Each drive wheel of a floor robot hangs outboard of its gearbox on this shaft, which passes 0.5 N m at peak and carries 11 N at the tyre, whose radius is 32.5 mm, near a wet cloth. Counting along the axis from the middle of the outer bush, positive inward, the two bronze bushes (bore 6.04 mm, 4 mm long) are centred at 0 and 19.2 mm, a plastic gear of 13.5 mm pitch radius fills the space between them and grips the shaft with a 5.95 mm bore from 11.1 to 17 mm, and the tyre's middle is at −12.5 mm. The ABS hub has a slightly tapered square socket from −11.5 to −3.5 mm, 4.55 mm wide at its floor and opening by 0.55° a side, with a 0.8 mm lead-in, and beyond it a 2 mm web with a hole for an M2.5 × 5 screw; 200,000 shafts are needed a year.

The tyre's load puts 11 × 31.7/19.2 = 18 N on the outer bush. At peak torque the floor also pushes the tyre along with 0.5/0.0325 = 15 N, which adds 15 × 31.7/19.2 = 25 N, and the gear's teeth push with 0.5/0.0135 = 37 N. All on one bush, that is 80/(6 × 4) = 3.3 MPa, light for oiled bronze. A plain 6 mm shaft, 32.5 mm long, is therefore enough.

Grade 303 stainless resists the damp and cuts freely. The shaft is turned from bar, knurled where the gear sits and tapped, and then the drive end is milled. On a smooth shaft the gear's 0.05 mm press would hold only about 0.5 N m when new and less as the plastic creeps. A straight knurl from 10.5 to 16.5 mm, raised to 6.15 mm across, therefore bites into the bore, and ends 0.7 mm short of the inner bush. Its 36 ridges stand 0.075 mm above the round and have 5.4 mm of their length in the tight bore, so 0.5 N m presses on their sides with 500/(36 × 0.075 × 5.4 × 3.04) = 11 MPa, light for a gear plastic.

That end is a tapered square, 8.2 mm long, which the screw draws into the tapered socket. The ABS is the weak side. The flats reach about 1.9 mm from their middle because the 6 mm round cuts the corners. Straight flats, 4.6 mm across, would be tight only over the last 0.05/(2 × tan 0.55°) = 2.6 mm, at the socket's floor, where 0.5 N m gives about 39 MPa at the edges. That is close to the yield of ABS, and the wheel would work loose. The flats therefore have the socket's slope, from 4.57 mm across at the end to 4.73 mm at the root, which is a press of 0.02 mm all along; over 7.2 mm of full contact the edges see about 14 MPa. In the steel, the tyre's 11 and 15 N, at right angles, make 19 N; bending at the square's root is 19 × 9.2/17.6 = 10 MPa and the twist gives 500/(0.208 × 4.73³) = 23 MPa, both low.

The M2.5 thread is 5 mm deep, and the screw uses 3 mm of it.

The part in build123d (millimetres):

```python
"""Axle."""

import math
from build123d import *

DRAFT = 0.6
THIN = 2  # the hub's web
CHAMFER = 0.4
TRACK = 220
SEAT_X = 97.5
AXLE_D = 6
AXLE_SQUARE, SQUARE_SLOPE = 4.57, 0.55  # width at the end, and the slope of the hub's socket
AXLE_TIP = 21
FLAT_L = 8.2
KNURL, KNURL_D, RIDGES = (10.5, 16.5), 6.15, 36  # grips the gear
AXLE_THREAD, AXLE_HOLE = 5, 8  # M2.5
WHEEL_Z = SEAT_X - TRACK / 2  # the tyre's middle, counted from the middle of the outer bush
AXLE_END = WHEEL_Z + THIN / 2


def rects(points, w, h, r=0, turn=0):
    with BuildSketch() as sketch:
        with Locations(*points):
            RectangleRounded(w, h, r, rotation=turn) if r else Rectangle(w, h, rotation=turn)
    return sketch.sketch


def outline(*corners):
    """A polygon; a third number rounds that corner."""
    with BuildSketch() as sketch:
        with BuildLine():
            Polyline(*(corner[:2] for corner in corners), close=True)
        make_face()
        for x, y, r in (corner for corner in corners if len(corner) == 3):
            fillet(sketch.vertices().sort_by_distance((x, y, 0))[0], r)
    return sketch.sketch


def drawn(sketch, z0, z1, draft=DRAFT, plane=Plane.XY):
    """The solids of a sketch drawn from z0 to z1, narrowing by the draft on the way."""
    way, solids = plane.z_dir * math.copysign(1, z1 - z0), []
    for face in sketch.faces():
        solid = extrude(plane.offset(z0) * face, amount=abs(z1 - z0), dir=way, mode=Mode.PRIVATE).solid()
        sides = [side for side in solid.faces() if abs(side.normal_at().dot(way)) < 0.5]
        solids.append(solid.draft(sides, Plane(plane.offset(z0).origin, z_dir=way), draft) if draft else solid)
    return solids


def pocket(sketch, z0, z1, draft=DRAFT, plane=Plane.XY):
    add(drawn(sketch, z0, z1, draft, plane), mode=Mode.SUBTRACT)


def turned(profile, at=((0, 0),), mode=Mode.ADD):
    """A profile of (radius, height) turned about upright axes."""
    body = revolve(Plane.XZ * profile, Axis.Z, mode=Mode.PRIVATE)
    add([Pos(*point) * body for point in at], mode=mode)


r, thread, hole = AXLE_D / 2, AXLE_END + AXLE_THREAD, AXLE_END + AXLE_HOLE
with BuildPart() as part:
    turned(outline((0, AXLE_END), (r - CHAMFER, AXLE_END), (r, AXLE_END + CHAMFER), (r, AXLE_TIP - CHAMFER), (r - CHAMFER, AXLE_TIP), (0, AXLE_TIP)))
    # Straight knurl: its ridges are drawn, but not the grooves that knurling sinks between them
    ridges = [(KNURL_D / 2 - (0 if k % 2 else 0.25), math.pi * k / RIDGES) for k in range(2 * RIDGES)]
    add(drawn(outline(*((reach * math.cos(angle), reach * math.sin(angle)) for reach, angle in ridges)), *KNURL, 0))
    # The square widens toward its root, as the socket does
    pocket(rects([(0, 0)], 2 * AXLE_D, 2 * AXLE_D) - rects([(0, 0)], AXLE_SQUARE, AXLE_SQUARE), AXLE_END, AXLE_END + FLAT_L, SQUARE_SLOPE)
    turned(outline((0, AXLE_END), (1.25, AXLE_END), (1.25, thread), (1.025, thread), (1.025, hole - 0.6), (0, hole)), mode=Mode.SUBTRACT)

result = part.part
```
